Four folding arms, a battery and two cameras sit in this lower shell of a small quadcopter. From the ground, the centreline and the open aircraft's mid-length (tail positive), the arm knuckles, 10 mm across with 7 mm wide necks, rest at heights 27.1 at (±21.5, −21.5) and 5.1 at (±20, 24). They open 40° forward and 36° rearward of square, and fold through 124° to lie along the sides. The folded rear pods leave 29.7 mm between them.

Hinge posts 3.45 mm across come down from the upper shell and reach 0.5 mm below the knuckles; springs there push the shells apart with as much as 40 N. A battery 22.6 mm wide and 12.1 mm high, with 1.6 mm chamfers below, enters from the tail at height 5.95 and stops at −17. A 15 mm wide camera tilts from level to straight down on 3 mm trunnions at (−37.6, height 14.3), and an 8 mm square one looks down at −22.5. The front camera's ribbon, 12.5 mm wide at its end, goes up through the chin. The battery's plug, 8 mm wide with an 11 mm flange, sits ahead of the battery at heights 11.6 to 15.6. A deck over both rests at height 18.3 and is held by 1.4 mm screws at (±9.5, −21.5). We need 200,000 a year.

The folded pods set the width: the tub is 28.5 mm wide at the belly and widens upward by 0.6° a side for the mould. ABS with a 0.9 mm floor and 0.95 mm walls keeps it light.

A lug stands under each knuckle. Its recess, 3.6 mm across and 0.5 mm deep, centres the hinge post, and a screw through the lug into the post carries the 40 N directly. Two ribs beside each knuckle meet the flat neck when the arm is open and folded. The window between them lets the motor leads in.

A bulkhead stops the battery. Small sloping corners in the tail opening pass its chamfered edges but refuse it upside down.

Under the chin, two brackets carry the camera. Their 3.06 mm trunnion holes are formed by one pin from each side of the mould. The second camera sits in a pocket over a hole in the belly.

The model, in CadQuery:

```python
"""Lower body."""

from math import cos, radians, sin, tan
import cadquery as cq

WALL = 0.9
STOUT_WALL = 1
DRAFT = 1.0
SLIGHT_DRAFT = 0.6  # ribs, bores and the flanks that overlap
PLAY = 0.15  # each side of a moulded running fit
GLUE_GAP = 0.06
SMALL_PILOT = 1.1
HINGE_CLEAR = 1.9
HINGE_HEAD_ROOM = 3.6
SMALL_SCREW_LENGTH = 4
FRONT_HINGE, FRONT_OPEN = (21.5, -21.5, 30.3), -40
REAR_HINGE, REAR_OPEN = (20, 24, 8.3), 36
FOLD = 124
HINGES = [(FRONT_HINGE, FRONT_OPEN, 1), (REAR_HINGE, REAR_OPEN, -1)]  # the last figure is the way it folds
KNUCKLE_R = 5
KNUCKLE_HALF = 3.2
NECK_HALF = 3.5
LUG_FACE = KNUCKLE_HALF + PLAY  # of the upper lug; the knuckle is pressed down on the lower one
POST_D, POST_SINK = 3.6, 0.5
OPEN_RIB, SHUT_RIB, STOP_LAND = (5.3, 7.6), (4.5, 5.9), 1  # stop ribs, from the hinge along y
FRONT_LUG_BOTTOM, REAR_LUG_BOTTOM = 23.9, 1.9
HINGE_SCREW_SEAT = 1.2  # plastic under the head
BOSS_D = 3.1
BELLY, TUB_HALF, TUB_FRONT, TUB_REAR, TUB_FRONT_R, TUB_REAR_R = 5, 14.25, -29, 40.6, 2, 4.6
FLOOR, TUB_WALL = BELLY + WALL, 0.95
CHIN = 23.5
FRONT_RIM, REAR_RIM = FRONT_HINGE[2] + LUG_FACE, REAR_HINGE[2] + LUG_FACE  # the canopy's lower edges
FLANK_TOP_Y, FLANK_FOOT_Y, FLANK_LAP = -8, 3.4, 1.5
CHIN_OUTLINE = [(14.3, -28.4), (14.3, -35), (15.3, -34), (18.1, -36.8), (9, -45.9)]
BELLY_FOOT_X, BELLY_FOOT_Y = 10.5, 36.5
BELLY_VENT_YS, SIDE_VENT_Y, BELLY_VENT_WIDTH = (-14, -10, -6), -24.7, 1.5
BELLY_SLIT_X, BELLY_SLIT_YS, BELLY_SLIT_WIDTH = 11.6, (-8, 1), 1.2
GROOVE_X, GROOVE_TOP = 11.8, 17.5
DOWN_CAMERA_Y, DOWN_CAMERA_SEAT = -22.5, FLOOR + 0.6
RIBBON_SLOT_Y, RIBBON_SLOT_WIDTH = -31, 13  # passes the 12.5 mm end of the ribbon
NOSE_RIM_END = -29.5
CAMERA_AXIS = (0, -37.6, 14.3)
CAMERA_HALF_HEIGHT = 6.3
CAMERA_RING_D = 4.2
CAMERA_STOP_X = 4.6
CAMERA_TAB_HALF = 0.9
BRACKET_X, BRACKET_R, TRUNNION_D = 7.75, 5, 3
CHEEK_X = 9
MODULE_SIDE = 8
CASE_HALF = 11.3
CASE_FRONT = -17
CASE_HEIGHT = 12.1
MOUTH_KEY = 1.75
CASE_FOOT = FLOOR + 0.05
CASE_TOP = CASE_FOOT + CASE_HEIGHT
PLUG_HALF = 4
PLUG_FOOT = 11.6
PLUG_TOP = 15.6
PLUG_KEY = 1
PLUG_FLANGE = (1.1, 3.1)
BAY_HALF, BAY_TOP = CASE_HALF + 0.2, CASE_TOP + 0.25
DECK_POST_X, DECK_POST_Y = 9.5, -21.5


def level(z):
    return cq.Workplane("XY", origin=(0, 0, z))


def toward(angle, length=1):
    return cq.Vector(length * cos(radians(angle)), length * sin(radians(angle)), 0)


def both_sides(shape):
    return shape.mirror("YZ", union=True)


def peg(x, y, z0, z1, d, draft=SLIGHT_DRAFT):
    """A round boss or core pin, d across at z0, that narrows toward z1."""
    height = abs(z1 - z0)
    base, up = cq.Vector(x, y, z0), cq.Vector(0, 0, 1 if z1 > z0 else -1)
    if draft:
        solid = cq.Solid.makeCone(d / 2, d / 2 - height * tan(radians(draft)), height, base, up)
    else:
        solid = cq.Solid.makeCylinder(d / 2, height, base, up)
    return cq.Workplane(obj=solid)


def pad(corners, z0, z1, draft=SLIGHT_DRAFT, radius=0):
    """An outline at z0 that is drawn toward z1 and narrows on its way."""
    area = sum(a[0] * b[1] - a[1] * b[0] for a, b in zip(corners, [*corners[1:], corners[0]]))
    body = level(z0).polyline(corners[::1 if area > 0 else -1]).close().extrude(abs(z1 - z0), taper=draft)
    if radius:
        body = body.edges("|Z").fillet(radius)
    return body if z1 > z0 else body.mirror("XY", (0, 0, z0))


def rib(x0, x1, y0, y1, z0, z1, draft=SLIGHT_DRAFT, radius=0):
    return pad([(x0, y0), (x1, y0), (x1, y1), (x0, y1)], z0, z1, draft, radius)


def across(corners, x0, x1):
    """A side view (y, z) that runs from x0 to x1."""
    return cq.Workplane("YZ", origin=(x0, 0, 0)).polyline(corners).close().extrude(x1 - x0)


def along(corners, y0, y1):
    """A front view (x, z) that runs from y0 to y1."""
    return cq.Workplane("XZ", origin=(0, y0, 0)).polyline(corners).close().extrude(y0 - y1)


def keyed(half, y0, y1, z0, z1, key):
    """A bar along y with its lower edges chamfered, which fits its seat one way up only."""
    return along([(half - key, z0), (half, z0 + key), (half, z1), (-half, z1), (-half, z0 + key), (key - half, z0)], y0, y1)


def rounded_plan(half, y0, y1, r0, r1):
    """A rectangle about x = 0 with one corner radius at y0 and another at y1."""
    return (
        cq.Sketch()
        .push([(0, (y0 + y1) / 2)])
        .rect(2 * half, y1 - y0)
        .reset()
        .vertices("<Y")
        .fillet(r0)
        .reset()
        .vertices(">Y")
        .fillet(r1)
        .reset()
    )


def lead_in(x, y, z, into, d, size=0.3):
    """The chamfer at the mouth of a bore of d that goes up (1) or down (-1) from z."""
    return cq.Workplane(obj=cq.Solid.makeCone(d / 2 + size, d / 2 - 0.1, size + 0.1, cq.Vector(x, y, z), cq.Vector(0, 0, into)))


def flank_y(z):
    """The slanted front edge of the canopy's rear flank."""
    return FLANK_FOOT_Y + (FLANK_TOP_Y - FLANK_FOOT_Y) * (z - REAR_RIM) / (FRONT_RIM - REAR_RIM)


def tub_half(z):
    return TUB_HALF + (z - BELLY) * tan(radians(SLIGHT_DRAFT))


def tub(wall, z0, z1):
    """The lower body's outside (wall 0) or its room; it widens upward."""
    grow = tub_half(z0) - TUB_HALF - wall
    plan = rounded_plan(TUB_HALF + grow, TUB_FRONT - grow, TUB_REAR + grow, TUB_FRONT_R + grow, TUB_REAR_R + grow + 0.9 * wall)
    return level(z0).placeSketch(plan).extrude(z1 - z0, taper=-SLIGHT_DRAFT)


TUB_RIM = [(NOSE_RIM_END - 3, FRONT_RIM - 0.1), (FLANK_TOP_Y, FRONT_RIM - 0.1), (flank_y(31), 31), (flank_y(31) + FLANK_LAP, 30.5),
           (FLANK_FOOT_Y + FLANK_LAP, REAR_RIM + FLANK_LAP), (60, REAR_RIM + FLANK_LAP)]


def stop_x(hinge, angle, side, y):
    """x at y of the face that the arm's neck meets when it points along angle."""
    normal = toward(angle + 90 * side)
    return hinge[0] + (NECK_HALF + 0.02 - (y - hinge[1]) * normal.y) / normal.x


def stop_ribs(hinge, opened, way):
    """Outlines of the two ribs that stop an arm open and folded."""
    wall = tub_half(hinge[2]) - WALL
    outlines = []
    for angle, side, span in ((opened, -way, OPEN_RIB), (opened + way * FOLD, way, SHUT_RIB)):
        near, far = (hinge[1] + side * offset for offset in span)
        middle = near + side * STOP_LAND
        tip = stop_x(hinge, angle, side, middle)
        outlines.append([(wall, near), (stop_x(hinge, angle, side, near), near), (tip, middle), (tip, far), (wall, far)])
    return outlines


def lug(hinge, opened, way, z0, z1, root):
    x, y = hinge[:2]
    opening, shutting = stop_ribs(hinge, opened, way)
    edge = toward(opened - way * 12, KNUCKLE_R - 0.1)
    corners = [(root, opening[-1][1]), *opening[3:1:-1], (x + edge.x, y + edge.y), (x, y),
               (x, y + way * (KNUCKLE_R - 0.1)), *shutting[2:4], (root, shutting[-1][1])]
    knuckle = level(z0).center(x, y).circle(KNUCKLE_R).extrude(z1 - z0)
    return knuckle.union(level(z0).polyline(corners).close().extrude(z1 - z0))


def belly_openings():
    return [*[rib(-10, 10, y - BELLY_VENT_WIDTH / 2, y + BELLY_VENT_WIDTH / 2, BELLY - 1, FLOOR + 1, 0, 0.6) for y in BELLY_VENT_YS],
            both_sides(rib(5.6, 11.5, SIDE_VENT_Y - BELLY_VENT_WIDTH / 2, SIDE_VENT_Y + BELLY_VENT_WIDTH / 2, BELLY - 1, FLOOR + 1, 0, 0.6)),
            both_sides(rib(BELLY_SLIT_X - BELLY_SLIT_WIDTH / 2, BELLY_SLIT_X + BELLY_SLIT_WIDTH / 2, *BELLY_SLIT_YS, BELLY - 1, FLOOR + 1, 0, 0.5))]


def lug_cores():
    """Core the roots of the lugs from above, beside the knuckles."""
    return [both_sides(rib(root, x - KNUCKLE_R - 0.2, y + way * (SHUT_RIB[0] - 0.2), y - way * (OPEN_RIB[0] - 0.2), z - 2, bottom + STOUT_WALL))
            for ((x, y, z), _, way), root, bottom in zip(HINGES, (tub_half(FRONT_LUG_BOTTOM) + 0.1, BAY_HALF), (FRONT_LUG_BOTTOM, REAR_LUG_BOTTOM))]


def tub_mouths():
    """The end walls are open above the chin and behind the battery."""
    return [rib(-12.4, 12.4, TUB_FRONT - 2, TUB_FRONT + 3, FRONT_RIM + 1, CHIN + WALL),
            rib(-BAY_HALF - 0.1, BAY_HALF + 0.1, TUB_REAR - 4, TUB_REAR + 20, REAR_RIM + 2, FLOOR)]


def plug_notch(y0, y1):
    """The seat of one half of the battery connector, open upward."""
    return keyed(PLUG_HALF + 0.05, y0, y1, PLUG_FOOT, CASE_TOP, PLUG_KEY)


camera_y, camera_z = CAMERA_AXIS[1:]
body = tub(0, BELLY, FRONT_RIM).faces("<Z").edges().chamfer(0.6)
body = body.cut(tub(TUB_WALL, FLOOR, FRONT_RIM + 1))
body = body.cut(across([*TUB_RIM, (60, 45), (TUB_RIM[0][0], 45)], -20, 20))
for mouth in tub_mouths():
    body = body.cut(mouth)

# chin under the nose, with the camera's brackets and stops
body = body.union(pad([*CHIN_OUTLINE, *[(-x, y) for x, y in CHIN_OUTLINE[::-1]]], CHIN + WALL, CHIN, DRAFT))
bracket = (
    rib(BRACKET_X - 0.1, CHEEK_X + 0.1, camera_y - BRACKET_R - 0.1, TUB_FRONT + 0.5, CHIN + 0.2, camera_z - BRACKET_R)
    .faces("<Z")
    .edges("<Y")
    .fillet(BRACKET_R - 0.1)
    .cut(cq.Workplane("YZ").center(camera_y, camera_z).circle(TRUNNION_D / 2 + GLUE_GAP / 2).extrude(CHEEK_X + 1))
)
camera_stop = rib(CAMERA_STOP_X - 0.5, CAMERA_STOP_X + 0.5, camera_y - BRACKET_R, camera_y - CAMERA_TAB_HALF, CHIN + 0.2, camera_z + CAMERA_HALF_HEIGHT + 0.02)
body = body.union(both_sides(bracket)).union(both_sides(camera_stop))
body = body.cut(rib(-RIBBON_SLOT_WIDTH / 2, RIBBON_SLOT_WIDTH / 2, RIBBON_SLOT_Y - 1, RIBBON_SLOT_Y + 1, CHIN - 0.1, CHIN + 2, 0, 0.6))
body = body.union(both_sides(rib(GROOVE_X - 1.4, GROOVE_X + 1.6, TUB_FRONT + 0.5, TUB_FRONT + 1.7, FLOOR - 0.1, GROOVE_TOP + 1)))  # backs the groove
body = body.cut(both_sides(rib(GROOVE_X - 0.45, GROOVE_X + 0.45, TUB_FRONT - 2, TUB_FRONT + 0.35, BELLY - 1, GROOVE_TOP)))

# sockets of the arms: lug, stop ribs, and between these a window for the motor's leads
for (hinge, opened, way), bottom in zip(HINGES, (FRONT_LUG_BOTTOM, REAR_LUG_BOTTOM)):
    x, y, z = hinge
    face, top = z - KNUCKLE_HALF, z + KNUCKLE_HALF
    ribs = stop_ribs(hinge, opened, way)
    root = tub_half(z) - WALL if way > 0 else BELLY_FOOT_X
    socket = lug(hinge, opened, way, bottom, face, root)
    if way < 0:
        socket = socket.union(rib(root, TUB_HALF - 0.3, ribs[1][-1][1], ribs[0][-1][1], BELLY + 0.5, face - 0.1, 0))
    for outline in ribs:
        socket = socket.union(pad(outline, face, top))
    body = body.union(both_sides(socket))
    body = body.cut(both_sides(rib(tub_half(z) - 2.1, x, ribs[0][0][1], ribs[1][0][1], FRONT_RIM + 1 if way > 0 else REAR_RIM + 2, face, 0)))
    seat = face - POST_SINK - HINGE_SCREW_SEAT
    for cut in (peg(x, y, face, face - POST_SINK, POST_D, 0), peg(x, y, face, bottom, HINGE_CLEAR, 0), peg(x, y, bottom, seat, HINGE_HEAD_ROOM, 0)):
        body = body.cut(both_sides(cut))
for core in lug_cores():
    body = body.cut(core)

# feet
body = body.union(both_sides(peg(BELLY_FOOT_X, BELLY_FOOT_Y, BELLY + 0.3, 0, 6, 15)))
body = body.cut(both_sides(peg(BELLY_FOOT_X, BELLY_FOOT_Y, FLOOR + 0.1, WALL, 4, 15)))

# keying corners in the battery's mouth
body = body.union(both_sides(along([(BAY_HALF + 0.3, FLOOR + MOUTH_KEY + 0.2), (BAY_HALF + 0.3, FLOOR - 0.1), (BAY_HALF - MOUTH_KEY, FLOOR - 0.1)], TUB_REAR - 1.9, TUB_REAR - 0.6)))

# bulkhead that stops the battery; the plug's flange drops in between it and the ribs of the downward camera's pocket
body = body.union(rib(-DECK_POST_X - 0.6, DECK_POST_X + 0.6, CASE_FRONT - PLUG_FLANGE[0], CASE_FRONT + 0.1, FLOOR - 0.1, PLUG_TOP))
body = body.cut(plug_notch(CASE_FRONT - 2, CASE_FRONT + 1))
half = MODULE_SIDE / 2 + 0.1
body = body.union(both_sides(rib(half, half + 1.3, DOWN_CAMERA_Y - 1.5, CASE_FRONT - PLUG_FLANGE[1], FLOOR - 0.1, PLUG_TOP - 1)))
body = body.union(peg(0, DOWN_CAMERA_Y, FLOOR - 0.1, DOWN_CAMERA_SEAT, 2 * half + 1))
body = body.cut(peg(0, DOWN_CAMERA_Y, BELLY, DOWN_CAMERA_SEAT, CAMERA_RING_D + 0.2, 0))
body = body.cut(lead_in(0, DOWN_CAMERA_Y, BELLY, 1, CAMERA_RING_D + 0.2, 0.5))

# posts of the deck, which brace the bulkhead
body = body.union(both_sides(peg(DECK_POST_X, DECK_POST_Y, FLOOR - 0.1, BAY_TOP, BOSS_D + 0.2)))
body = body.union(both_sides(rib(DECK_POST_X - 0.55, DECK_POST_X + 0.55, DECK_POST_Y, CASE_FRONT - 0.5, FLOOR - 0.1, PLUG_TOP - 0.5)))
body = body.cut(both_sides(peg(DECK_POST_X, DECK_POST_Y, BAY_TOP, BAY_TOP - SMALL_SCREW_LENGTH, SMALL_PILOT, 0)))
for opening in belly_openings():
    body = body.cut(opening)

result = body
```
